Design the floor of the battery bay in a catapult-launched unmanned aircraft, 300 a year. Distances are aft from the nose frame's rear face and sideways from the centre line. The nose frame is 3 mm thick and has two slots for tabs 16 mm wide, centred 22 mm out. The floor reaches to the next frame at 334 mm and meets the inside of both body shells, 153 mm apart over the rear half and closer toward the nose. Two upright girders, 3 mm thick with inner faces 43.5 mm out, stand on it and have feet 16 mm long at 22, 120 and 280. Between them a battery stop stands across the floor at 239. A launch hook with its plate on top, 79 mm wide from 0 to 128 and under a battery pad, is held by four M4 screws, 33 mm out at 11 and 117; its feet hang through the floor between 8 and 118, from 1 mm right to 18 mm left. The launch pulls up to 160 N on each front screw. A blower's 14 mm port passes down at 282, and its M3 screws sit 19 mm out at 294. The batteries press down with 740 N at landing, shared with the girders, and rain must drain.

This is a flat piece with a curved edge and many holes, so I laser-cut it from 3 mm plywood. It spans from shell to shell and is bonded along both, which ties the body together across the bay. Two tabs at the front enter the nose frame.

The girders' feet drop into six slots with 0.15 mm of play. The girders then stiffen the floor lengthwise, and the 740 N doesn't rest on thin plywood alone. The launch screws run into pronged nuts pressed up from below through 5.5 mm holes, so the 160 N pull seats them against the wood.

The hook's feet need an opening, and I make it 24 × 115 mm. It clears them all round and lets the hook lift out with its plate. It doesn't drain the bay, because the plate and its pad cover it, and the girders and the battery stop hold water on the rest of the floor. So I cut six 6 mm drain holes: on each side one 56 mm out at 100, outside the girder, one 34 mm out at 231, just ahead of the battery stop, and one 34 mm out at 300, behind it. Water beside the hook's plate runs aft to the hole at 231 through the 4 mm between plate and girder. The blower's port gets an 18 mm hole, 2 mm clear all round, with two 4.2 mm holes for the nuts of its screws.

CAD program (FreeCAD, mm):

```python
"""Battery tray. The battery bay's floor, bonded to both shells. The hook's feet pass its opening.

x points to the left and y aft; the nose frame's rear face is at y = -400, and the floor's underside at z = 0.
"""

import math
import FreeCAD as App
import Part
from FreeCAD import Vector

SKIN = 1.2
BOND = 0.1
PLY = 3
TAB, TAB_PLAY = 16, 0.15
THRUST_Z, NOSE_Y, TAIL_Y, TAIL_D = 235, -595, 817, 75
BODY_ROWS = [  # y, top, bottom, half width, height of the chine, how faceted, how much keel
    (NOSE_Y, 237, 233, 2, THRUST_Z, 0, 0), (-582, 249, 216, 17, 237, 0, 0), (-552, 266, 186, 41, 243, 0.15, 0),
    (-510, 283, 155, 65, 250, 0.45, 0), (-458, 298, 129, 85, 256, 0.75, 0.1), (-390, 309, 109, 98, 260, 0.95, 0.5),
    (-310, 316, 97, 106, 262, 1, 0.9), (-240, 318, 94, 108.5, 262, 1, 1), (160, 318, 94, 108.5, 262, 1, 1),
    (260, 317, 99, 104, 262, 1, 0.7), (360, 314, 114, 93, 262, 1, 0.2), (470, 308, 141, 77, 260, 0.95, 0),
    (590, 294, 172, 55, 253, 0.7, 0), (715, 283, 190, 44, 243, 0.3, 0),
    (TAIL_Y, THRUST_Z + TAIL_D / 2, THRUST_Z - TAIL_D / 2, TAIL_D / 2, THRUST_Z, 0, 0)]
KEELED = [(0, 1), (0.55, 0.96), (1, 0), (0.73, -0.875), (0.45, -0.895), (0.22, -0.993), (0, -1)]
PLAIN = [(0, 1), (0.55, 0.96), (1, 0), (0.75, -0.93), (0.45, -0.975), (0.22, -0.993), (0, -1)]
ROUND_ARCS = [2, 60, 106, 140, 162, 178]  # where the corners' arcs meet on a round section, degrees from the crown
CREASES = [(0.15, 0.13), (0.16, 0.09), (0.17, 0.6), (0.33, 0.35), (0.42, 0.5)]  # share of each flank that a crease's blend takes
NOSE_FRAME_Y = -403
BAY_FRONT_Y = -66
TRAY_Z = 124
GIRDER_X = 43.5
GIRDER_FEET = (-378, -280, -120)
DECK_TAB_X = 22
T_NUT_D = {3: 4.2, 4: 5.5}
HOOK_FEET = ((-392, -362), (-312, -282))
HOOK_FOOT_X = 18
PLATE_SCREWS = [(x, y) for x in (33, -33) for y in (-389, -283)]
DRAIN_D, DRAINS = 6, [(side * x, y) for side in (1, -1) for x, y in ((56, -300), (34, -169), (34, -100))]  # outside the girders, ahead of the battery stop and behind it
HOSE_D = 10
BLOWER_SCREWS, BLOWER_PORT = [(x, -106) for x in (19, -19)], (-118, 142)


def mix(a, b, t):
    return a + (b - a) * t


def smooth(rows, at):
    """The row at a place, on curves that pass through the given rows and never overshoot them."""
    def rate(i):
        return [(v - u) / (rows[i + 1][0] - rows[i][0]) for u, v in zip(rows[i], rows[i + 1])]

    def slope(i):
        return [2 * p * q / (p + q) if p * q > 0 else 0 for p, q in zip(rate(max(i - 1, 0)), rate(min(i, len(rows) - 2)))]

    k = max(0, min(len(rows) - 2, sum(r[0] <= at for r in rows) - 1))
    h = rows[k + 1][0] - rows[k][0]
    t = (at - rows[k][0]) / h
    return [(1 + 2 * t) * (1 - t) ** 2 * a + t * (1 - t) ** 2 * h * p + t * t * (3 - 2 * t) * b + t * t * (t - 1) * h * q
            for a, b, p, q in zip(rows[k], rows[k + 1], slope(k), slope(k + 1))][1:]


def turn(point, degrees):
    c, s = math.cos(math.radians(degrees)), math.sin(math.radians(degrees))
    return point[0] * c - point[1] * s, point[0] * s + point[1] * c


def holes(points, d):
    return [Part.makeCylinder(d / 2, PLY + 2, Vector(x, y, -1)) for x, y in points]


def window(u0, u1, v0, v1, radius=0):
    box = Part.makeBox(u1 - u0, v1 - v0, PLY + 2, Vector(u0, v0, -1))
    if radius:
        upright = [e for e in box.Edges if e.BoundBox.ZLength > PLY]
        box = box.makeFillet(radius, upright)
    return box


def spaced(a, b, count=14, even=0):
    """Stations from a to b that crowd toward a."""
    return [mix(a, b, mix((k / count) ** 2, k / count, even)) for k in range(count + 1)]


def body_corners(y, inset=0):
    """Corners of the left half section, each with the shares of its two flanks that its blend takes."""
    top, bottom, half, chine, facet, keel = smooth(BODY_ROWS, y)
    if inset:
        steep = [inset * math.hypot(1, b - a) for a, b in zip(smooth(BODY_ROWS, y - 0.5), smooth(BODY_ROWS, y + 0.5))]
        top, bottom, half = top - steep[0], bottom + steep[1], half - steep[2]
    spans = [math.radians(b - a) / 2 for a, b in zip(ROUND_ARCS, ROUND_ARCS[1:])]
    circle = [(0, 1), *(turn((0, 1 / math.cos(s)), -a - math.degrees(s)) for a, s in zip(ROUND_ARCS, spans)), (0, -1)]
    reach = [math.radians(ROUND_ARCS[0]), *map(math.tan, spans), math.radians(ROUND_ARCS[0])]
    points = []
    for r, p, k in zip(circle, PLAIN, KEELED):
        u, v = (mix(r[i], mix(p[i], k[i], keel), facet) for i in (0, 1))
        points.append(Vector(u * half, y, chine + v * (top - chine if v > 0 else chine - bottom)))
    blends = [[mix(0.94 * reach[i] / (reach[i] + reach[i + step]), share, facet) for step, share in zip((-1, 1), crease)] for i, crease in enumerate(CREASES, 1)]
    return points, blends


def body_edges(y, inset=0):
    points, blends = body_corners(y, inset)
    edges, at = [], points[0]
    for i, (back, on) in enumerate(blends, 1):
        a, b = mix(points[i], points[i - 1], back), mix(points[i], points[i + 1], on)
        blend = Part.BezierCurve()
        blend.setPoles([a, mix(a, points[i], 0.63), mix(b, points[i], 0.63), b])
        edges += [Part.makeLine(at, a), blend.toShape()]
        at = b
    return edges + [Part.makeLine(at, points[-1])]


def belly_x(y, z, inset):
    """Half the body's width at a height below the chine."""
    points = [p for e in body_edges(y, inset)[4:] for p in e.discretize(21)[:-1]]
    a, b = next((a, b) for a, b in zip(points, points[1:]) if b.z < z)
    return mix(a.x, b.x, (z - a.z) / (b.z - a.z))


def slots(*spots):
    """Slots for tabs, as (u, v, width, height)."""
    cuts = []
    for u, v, w, h in spots:
        dx, dy = (w + TAB_PLAY) / 2, (h + TAB_PLAY) / 2
        cuts += [window(x - dx, x + dx, v - dy, v + dy) for x in (u, -u)]
    return cuts


front = NOSE_FRAME_Y + PLY
edge = [(belly_x(y, TRAY_Z, SKIN + BOND / 2), y) for y in spaced(front, BAY_FRONT_Y, 16, 0.3)]
outline = [Vector(x, y, 0) for x, y in edge] + [Vector(-x, y, 0) for x, y in reversed(edge)]
tray = Part.Face(Part.makePolygon(outline + outline[:1])).extrude(Vector(0, 0, PLY))

# tabs through the nose frame
tabs = [Part.makeBox(TAB, PLY, PLY, Vector(x - TAB / 2, NOSE_FRAME_Y, 0)) for x in (DECK_TAB_X, -DECK_TAB_X)]
tray = tray.fuse(tabs).removeSplitter()

cuts = slots(*[(GIRDER_X + PLY / 2, y, PLY, TAB) for y in GIRDER_FEET])
cuts.append(window(-4, HOOK_FOOT_X + 2, HOOK_FEET[0][0] - 2, HOOK_FEET[1][1] + 3, 2))
cuts += holes(PLATE_SCREWS, T_NUT_D[4])
cuts += holes([(0, BLOWER_PORT[0])], HOSE_D + 8)
cuts += holes(BLOWER_SCREWS, T_NUT_D[3])
cuts += holes(DRAINS, DRAIN_D)

result = tray.cut(cuts).removeSplitter()
Part.show(result)
```
